A conveyor's idle roller turns on two ball bearings, 17 mm bore and 12 mm wide, and this axle stands still inside them. Measured from the roller's middle, the bearings' centres lie at 87 mm each way. Beyond them are two plates from 95 to 110 mm, with slots 17.1 mm wide in which the axle slides along the conveyor to tension the belt. In each plate an M6 screw lies along the slot, 102.5 mm from the middle, and pulls the axle outward. The belt loads the roller with up to 1 kN. The axle must also keep the bearings from moving toward each other. Four are needed per machine, 400 a year.

The axle locates two bearings and takes two pulling screws, so it is a turned part, from 22 mm bright C45 bar, blackened.

The middle keeps the bar's 22 mm. Its shoulders at 81 mm each way stop the inner rings. From there the ends are turned to 17.01 mm, a light press for the bearings that still slides in the 17.1 mm slots. The overall length of 220 mm ends flush with the plates' outer faces, and 0.5 mm chamfers start the bearings.

An M6 thread goes right across each end at 102.5 mm. Tapped through the full 17 mm, it lets the screw draw the axle directly, and each side can be set alone to track the belt. With solid ends the screws couldn't pull the axle at all. The program draws each thread as its 5 mm core hole, right across through the axis. Both holes are drilled in one clamping, so that they are parallel and each screw lies along its slot. They are deburred after tapping, because the bearings are pressed on over them.

Each end carries 500 N at 15.5 mm from the bearing's centre. That is 7.8 N·m, or 16 N/mm² in the 17 mm section. The cross holes lie on the line of the screws' pull, where this bending has fallen to nothing.

CAD program (OpenSCAD, mm):

```openscad
// Idler axle.

$fn = 96;

K5 = 0.01;
ROLLER_BEARING_BORE = 17;  // 6203
ROLLER_BEARING_WIDTH = 12;
ROLLER_BEARING_JOURNAL = ROLLER_BEARING_BORE + K5;
BELT_HALF = 95;
END_PLATE_T = 15;
JACK_SCREW_CORE = 5;  // tapped M6
IDLER_SHOULDER = BELT_HALF - 2 - ROLLER_BEARING_WIDTH;

// A profile of (radius, z), revolved about z.
module turned(profile) {
    rotate_extrude() polygon(profile);
}

// Stands still; its ends slide in slots, and a screw through each tensions and tracks the belt.
// The cross holes for these screws are parallel, and drawn at the core of their thread.
module idler_axle() {
    j = ROLLER_BEARING_JOURNAL / 2;
    end = BELT_HALF + END_PLATE_T;
    half = [
        [ROLLER_BEARING_BORE / 2 + 2.5, IDLER_SHOULDER],
        [j, IDLER_SHOULDER],
        [j, end - 0.5],
        [j - 0.5, end],
        [0, end]
    ];
    difference() {
        turned(concat([for (i = [len(half) - 1 : -1 : 0]) [half[i][0], -half[i][1]]], half));
        for (s = [-1, 1])
            translate([0, 0, s * (BELT_HALF + END_PLATE_T / 2)])
                rotate([0, 90, 0])
                    cylinder(h = 2 * j + 2, d = JACK_SCREW_CORE, center = true);
    }
}

idler_axle();
```
